When a technician pulls the grip of a plug-in module, this piece lifts the cage's two side flaps, and two springs then push it back. Origin on the centreline, 48.2 mm ahead of the cage's stop and 1 mm under the 18.35 mm wide body, y rearward: it passes round a port block 14.6 wide with its underside at z 0.7, and runs in side tracks from z 2.5 to 8 whose floors lie at x ±8.475, dropping to ±7.55 behind y 9.4. Flaps rest ahead of shoulders at y 18.6, whose outer edges are chamfered 0.45 deep and 0.75 long to let a lifted flap past, and where the track narrows to z 3.9 to 6.6 and ends at y 21.5; stop slots 0.7 deep above and below the track run from y 13.4 to 17.4; the springs, Ø1.9 with a 1.3 bore, end at y -1.4, x ±7.3, z 7.6, in pockets that open into the tracks and reach in to x ±6.15 and back to y 0.2. Travel is 2 mm, the grip starts ahead of y -19.7 and pulls with 30 N, and 100,000 are needed yearly.

One strip of 0.5 mm stainless steel 304, cut and bent in a progressive die, joins both sides and resists wear from the flaps. Every bend has an inside radius of 0.5, one thickness.

A bridge passes 0.2 mm under the port block and ties the two arms. Each arm steps out into its track, with its outer face 0.1 mm inside the body's width, then dips to leave a hollow for the flap. Behind the hollow a 30° cam climbs 0.925 mm. After 2 mm of travel its flat tip lies under the flap.

Lugs 2 mm long stand above and below each arm. They meet the slot ends at rest and at full travel, so a hard pull goes into the body and not the springs.

Near the middle of each arm a tongue is bent inward as a spring seat. Its 0.7 mm prong fits the spring's bore, and reliefs beside it free the bend. Four Ø1.2 holes in each front tang key the grip. The arms run 1 mm off the line of pull, which bends them with up to 90 MPa.

The model, in CadQuery:

```python
"""Latch slider."""

from math import radians, tan
import cadquery as cq

WIDTH = 18.35
HALF = WIDTH / 2
STOP = 48.2  # the body's face that meets the cage's stop
SHOULDER = STOP - 29.6
RAIL_Z, CAM_NOTCH_Z = (2.5, 8.0), (3.9, 6.6)  # the slider's track, and the notch between the shoulders
PLAY = 0.1
STRIP = 0.5
BEND_R = 0.5
ARM_PLAY = 0.15
CAM_PLAY = 0.2
ARM_Z, CAM_Z = (RAIL_Z[0] + ARM_PLAY, RAIL_Z[1] - ARM_PLAY), (CAM_NOTCH_Z[0] + CAM_PLAY, CAM_NOTCH_Z[1] - CAM_PLAY)
CHEEK_X, ARM_X, HOLLOW_X = 7.75, HALF - PLAY - STRIP / 2, 7.9  # middle of the strip; with all their play the arms stay within the body's width
JOG_Y, RAMP_Y, CAM_Y, CAM_END, TANG_END = -10.6, 11.8, SHOULDER, SHOULDER + 2.6, -25.0
JOG_ANGLE, RAMP_ANGLE, CAM_ANGLE = 45, 25, 30
ARM_PATH = [
    (CHEEK_X, TANG_END), (CHEEK_X, JOG_Y), (ARM_X, JOG_Y + (ARM_X - CHEEK_X) / tan(radians(JOG_ANGLE))),
    (ARM_X, RAMP_Y), (HOLLOW_X, RAMP_Y + (ARM_X - HOLLOW_X) / tan(radians(RAMP_ANGLE))),
    (HOLLOW_X, CAM_Y), (ARM_X, CAM_Y + (ARM_X - HOLLOW_X) / tan(radians(CAM_ANGLE))), (ARM_X, CAM_END)]
BRIDGE_Y, BRIDGE_Z, CHEEK_TOP, TANG_Z = (-17.8, -11.0), 0.0, 9.2, (2.1, 7.3)
KEY_D, KEYS = 1.2, [(y, z) for y in (-21.3, -23.6) for z in (3.45, 5.95)]  # holes that key the grip
LUG_Y, LUG_H = (15.4, 17.4), 0.7  # stop lugs, in the slots above and below the track
SEAT_Y, SEAT_X, PRONG_W, PRONG_L = (-1.4, 0.0), 6.4, 0.7, 1.5  # spring seat
NOTCH = 0.6  # bend reliefs beside the seat
SEAT_FOOT = ARM_Z[1] - STRIP - BEND_R
ARM_END = SHOULDER - 0.5
UPPER_EDGE = [  # of the arm, seen from the side: y, z, corner radius
    (TANG_END, TANG_Z[1], 0.8), (-17.2, TANG_Z[1], 0.3), (-16.2, CHEEK_TOP, 1.5), (BRIDGE_Y[1], CHEEK_TOP, 0.3), (BRIDGE_Y[1], ARM_Z[1], 0.2),
    (SEAT_Y[0] - NOTCH, ARM_Z[1], 0.2), (SEAT_Y[0] - NOTCH, SEAT_FOOT - 0.2, 0.2), (SEAT_Y[0], SEAT_FOOT - 0.2, 0.15), (SEAT_Y[0], SEAT_FOOT, 0),
    (SEAT_Y[1], SEAT_FOOT, 0), (SEAT_Y[1], SEAT_FOOT - 0.2, 0.15), (SEAT_Y[1] + NOTCH, SEAT_FOOT - 0.2, 0.2), (SEAT_Y[1] + NOTCH, ARM_Z[1], 0.2),
    (LUG_Y[0], ARM_Z[1], 0.1), (LUG_Y[0], ARM_Z[1] + LUG_H, 0.2), (LUG_Y[1], ARM_Z[1] + LUG_H, 0.2), (LUG_Y[1], ARM_Z[1], 0.1),
    (ARM_END, ARM_Z[1], 0.3), (ARM_END, CAM_Z[1], 0.2), (CAM_END, CAM_Z[1], 0.3)]
LOWER_EDGE = [
    (CAM_END, CAM_Z[0], 0.3), (ARM_END, CAM_Z[0], 0.2), (ARM_END, ARM_Z[0], 0.3),
    (LUG_Y[1], ARM_Z[0], 0.1), (LUG_Y[1], ARM_Z[0] - LUG_H, 0.2), (LUG_Y[0], ARM_Z[0] - LUG_H, 0.2), (LUG_Y[0], ARM_Z[0], 0.1), (BRIDGE_Y[1], ARM_Z[0], 0.2),
    (BRIDGE_Y[1], BRIDGE_Z + STRIP + BEND_R, 0), (BRIDGE_Y[0], BRIDGE_Z + STRIP + BEND_R, 0),
    (BRIDGE_Y[0], 1.5, 0.2), (-16.9, 1.5, 0.2), (-16.9, TANG_Z[0], 0.2), (TANG_END, TANG_Z[0], 0.8)]
SPRING_X = 7.3
SPRING_Z = ARM_Z[1] - STRIP / 2


def rounded(points):
    """A face through (u, v, corner radius)."""
    corners = [p[:2] for p in points]
    face = cq.Sketch().polygon(corners + corners[:1])
    for u, v, r in points:
        if r:
            face = face.vertices(cq.selectors.NearestToPointSelector((u, v, 0))).fillet(r).reset()
    return face


def strip_section(points, thickness=STRIP, radius=BEND_R):
    """The bent strip about a middle line."""
    path = [cq.Vector(*p) for p in points]
    runs = [(b - a).normalized() for a, b in zip(path, path[1:])]
    left, right = [], []
    for p, before, after in zip(path, runs[:1] + runs, runs + runs[-1:]):
        # mitred corners, with the bend's inner or outer radius
        miter = cq.Vector(0, 0, 1).cross(before + after) * (thickness / 2 / (1 + before.dot(after)))
        turn = before.cross(after).z
        for edge, side in ((left, 1), (right, -1)):
            corner = p + miter * side
            if abs(turn) < 1e-6:
                r = 0
            else:
                r = radius if turn * side > 0 else radius + thickness
            edge.append((corner.x, corner.y, r))
    return rounded(right + left[::-1])


# one arm, from its plan and its side view
side_view = cq.Workplane("YZ").placeSketch(rounded(UPPER_EDGE + LOWER_EDGE)).extrude(WIDTH, both=True)
keys = cq.Workplane("YZ", origin=(CHEEK_X, 0, 0)).pushPoints(KEYS).circle(KEY_D / 2).extrude(STRIP, both=True)
slider = (
    cq.Workplane("XY")
    .placeSketch(strip_section(ARM_PATH))
    .extrude(CHEEK_TOP)
    .intersect(side_view)
    .cut(keys)
)

# half of the bridge, and the spring's seat with its prong
middle = BRIDGE_Z + STRIP / 2
for points, ys in (
    ([(0, middle), (CHEEK_X, middle), (CHEEK_X, middle + 0.9)], BRIDGE_Y),
    ([(ARM_X, SEAT_FOOT - 0.1), (ARM_X, SPRING_Z), (SEAT_X, SPRING_Z)], SEAT_Y),
):
    slider = slider.union(
        cq.Workplane("XZ", origin=(0, ys[1], 0)).placeSketch(strip_section(points)).extrude(ys[1] - ys[0])
    )
prong = (
    cq.Workplane("XY", origin=(SPRING_X, (SEAT_Y[0] - PRONG_L + SEAT_Y[1]) / 2, ARM_Z[1] - STRIP))
    .rect(PRONG_W, SEAT_Y[1] - SEAT_Y[0] + PRONG_L)
    .extrude(STRIP)
    .edges("|Z")
    .fillet(0.25)
)
slider = slider.union(prong).mirror("YZ", union=True)

result = slider
```
